400 a year of the innermost shaft in a robot's wrist. It turns inside a hollow shaft of 16 mm bore and drives a small bevel gear at its front.

Measured rearward from the crossing point of the bevel axes:
- Bevel gear: 15 mm bore, from 20 to 32 mm, set in retaining compound, with a 5 × 5 × 12 mm key from 19 to 31 mm. A thrust bearing backs it from 32 to 38 mm. It must not creep forward off its key. Another gear's space begins at 15 mm.
- Front support: needle rollers without an inner ring, for a 15 mm journal, at 38 to 51 mm.
- Rear support: the same size, at 300 to 314 mm.
- Drive: a sleeve with a spline of module 0.6 and 23 teeth covers the shaft from 316 mm back, and is set in retaining compound too. There is room to 340 mm.

Steady torque is 9 N m, with peaks of 23 N m in both directions, at about 3,000 rpm. It runs in grease, and any slack shows at the weld.

Both supports run their needles straight on the shaft, so the journals must be hard and round. That calls for 16MnCr5, case-hardened and then ground all over. The journals are 14.99 mm across and 18 mm long, a little longer than the bearings. The rest is 14.96 mm, so the gear and bearings slide over it; the retaining compound then takes up the gear's play.

The outer shaft's bore leaves no room for a larger diameter, so the shaft is solid. Its weakest place is the 12.1 mm neck where the spline hob runs out: 23 N m over 348 mm³ is 66 MPa in torsion.

The spline is 16 mm long, with only 0.02 mm taken off each tooth to keep the slack small. At the front a keyseat, 3 mm deep, takes the gear's key. A groove for a 15 mm circlip lies just ahead of the gear and stops it from moving forward. The keyseat runs 0.7 mm into this groove, so the circlip goes on with its gap over the key. The gear's own thrust presses it rearward onto the thrust bearing, so the shaft needs no shoulder there. A shallow cone on each end eases assembly.

The part in build123d (millimetres):

```python
"""J6 wrist shaft.

Its rear end is at z = 0 and z points forward; the crossing point of the bevel axes is at z = 339.6.
"""

import math
from collections import namedtuple
from build123d import *

X, Y, Z = Vector(1, 0, 0), Vector(0, 1, 0), Vector(0, 0, 1)
FOREARM_REACH = 1280
FIT = 0.04
TIGHT = 0.01
Key = namedtuple("Key", "shaft width height sunk length")  # DIN 6885
KEY_30 = Key(30, 8, 5, 3, 16)
KEY_15 = Key(15, 5, 5, 3, 12)
Gear = namedtuple("Gear", "module teeth width")
SPLINE = {"J4": Gear(1.25, 34, 28), "J5": Gear(0.6, 48, 20), "J6": Gear(0.6, 23, 16)}  # involute and flank-centred; this shaft has the one named J6
SPLINE_PLAY, SPLINE_NECK = 0.02, {"J4": (39, 12), "J5": (27.1, 8), "J6": (12.1, 8)}  # the hob runs out into the neck: across, long
BACKLASH = 0.05
SnapRing = namedtuple("SnapRing", "at bore outside thick")
Stub = namedtuple("Stub", "key bore start end keys seats ring", defaults=(None,))
WRIST_SHAFT = {
    "J5": Stub(KEY_30, 16, 966, 1242, (266,), ((28, 41, TIGHT), (41, 244, 6), (244, 257, TIGHT))),
    "J6": Stub(KEY_15, 0, 940.4, 1264, (314.6,), ((24, 42, -TIGHT), (286, 304, -TIGHT))),
}
SHAFT_LEAD = (0.4, 1.5)
CIRCLIP_PLAY = 0.1
MITRE_RING = SnapRing(18.7, 14.3, 19, 1)


def toward(axis, angle):
    """A unit vector square to axis: from x toward y about Z, from x toward z about Y, from y toward z about X."""
    u, v = (Y, Z) if axis.X else (X, Z) if axis.Y else (X, Y)
    return u * math.cos(math.radians(angle)) + v * math.sin(math.radians(angle))


def sketch(plane, corners):
    """A polygon on a plane, with its corners rounded."""
    with BuildSketch(plane) as outline:
        with BuildLine():
            Polyline([c[:2] for c in corners], close=True)
        make_face()
        for u, v, radius in (c for c in corners if len(c) > 2):
            fillet(outline.vertices().sort_by_distance((u, v, 0))[0], radius)
    return outline.sketch


def box(u0, u1, v0, v1, radius=0):
    return [(u, v, radius)[:3 if radius else 2] for u, v in ((u0, v0), (u1, v0), (u1, v1), (u0, v1))]


def turn(corners, axis=Z, origin=(0, 0, 0), mode=Mode.ADD):
    """Revolves an outline of (radius, height) about an axis."""
    side = toward(axis, 250)
    return revolve(sketch(Plane(origin, x_dir=side, z_dir=side.cross(axis)), corners), Axis(origin, axis), mode=mode)


def sleeve(bore, outside, length, start=0):
    return box(bore / 2, outside / 2, start, start + length)


def mitre_groove(apex, outward, clip=MITRE_RING):
    turn(sleeve(clip.bore, clip.outside, outward * (clip.thick + CIRCLIP_PLAY), apex + outward * (clip.at - CIRCLIP_PLAY)), mode=Mode.SUBTRACT)


def key_shape(key, middle, mode):
    """A round-ended key on the +x side of its shaft, or its seat."""
    with BuildSketch(Plane((key.shaft / 2 - key.sunk, 0, middle), x_dir=Z, z_dir=X)) as slot:
        SlotOverall(key.length, key.width)
    extrude(slot.sketch, amount=key.height, mode=mode)


def half_tooth(module, teeth, radius, backlash):
    """Half the angle, in radians, that a 20 degree involute tooth spans at a radius."""
    pitch_r, pressure = module * teeth / 2, math.radians(20)
    roll = math.acos(min(pitch_r * math.cos(pressure) / radius, 1))
    return (math.pi * module / 2 - backlash) / (2 * pitch_r) + math.tan(pressure) - pressure - math.tan(roll) + roll


def tip_radius(gear):
    return gear.module * (gear.teeth / 2 + 1)


def tooth_gap(gear, backlash):
    """The section of one gap, on +x."""
    m, z = gear.module, gear.teeth
    root, over = m * (z / 2 - 1.25), tip_radius(gear) + 0.2
    foot = max(root, m * z / 2 * math.cos(math.radians(20)))

    def flank(radius, side):
        return toward(Z, side * math.degrees(math.pi / z - half_tooth(m, z, radius, backlash))) * radius

    with BuildSketch() as gap:
        with BuildLine():
            for side in (1, -1):
                Spline([flank(foot + (over - foot) * k / 4, side) for k in range(5)])
                if foot > root:
                    Line(flank(root, side), flank(foot, side))
            Line(flank(root, 1), flank(root, -1))
            Polyline(flank(over, 1), X * (over + m), flank(over, -1))
        make_face()
    return gap.sketch


def tooth_gaps(gear, start, backlash=BACKLASH):
    """Cuts the gaps of a spur gear; a tooth stands on +x."""
    gap = tooth_gap(gear, backlash)
    with BuildSketch(Plane.XY.offset(start)) as gaps:
        with PolarLocations(0, gear.teeth, 180 / gear.teeth):
            add(gap)
    extrude(gaps.sketch, amount=gear.width, dir=Z, mode=Mode.SUBTRACT)


def spline_end(j, face, inward, flats=None):
    """Cuts the spline on a shaft's end, and the neck behind it."""
    spline, (neck, long) = SPLINE[j], SPLINE_NECK[j]
    shoulder = face + inward * spline.width
    with BuildSketch(Plane.XY.offset(shoulder)) as groove:
        Circle(tip_radius(spline) + 1)
        if flats:
            RegularPolygon(flats / 2, 8, major_radius=False, rotation=22.5, mode=Mode.SUBTRACT)
        else:
            Circle(neck / 2, mode=Mode.SUBTRACT)
    extrude(groove.sketch, amount=inward * long, mode=Mode.SUBTRACT)
    tooth_gaps(spline, min(face, shoulder), SPLINE_PLAY)


def shaft_steps(t):
    """The outside of a shaft as (across, from, to): ground to a sliding fit, but for its seats."""
    over = {0: -FIT}
    for start, end, size in t.seats:
        over |= {start: size, end: -FIT}
    marks = [*over, round(t.end - t.start, 2)]
    return [(t.key.shaft + over[start], start, end) for start, end in zip(marks, marks[1:])]


def shaft_outline(t, coned=True):
    (r, _), *steps, (_, length) = [(d / 2, z) for d, *ends in shaft_steps(t) for z in ends]
    deep, long = SHAFT_LEAD
    end = [(r - deep, 0), (r, long)] if coned else [(r, 0)]
    return [(t.bore / 2, 0), *end, *steps, *[(u, length - z) for u, z in end[::-1]], (t.bore / 2, length)]


j = "J6"
outline = shaft_outline(WRIST_SHAFT["J6"])

with BuildPart() as part:
    turn(outline)
    key_shape(WRIST_SHAFT[j].key, *WRIST_SHAFT[j].keys, Mode.SUBTRACT)
    spline_end(j, 0, 1)
    if j == "J6":
        mitre_groove(FOREARM_REACH - WRIST_SHAFT[j].start, -1)

result = part.part
```
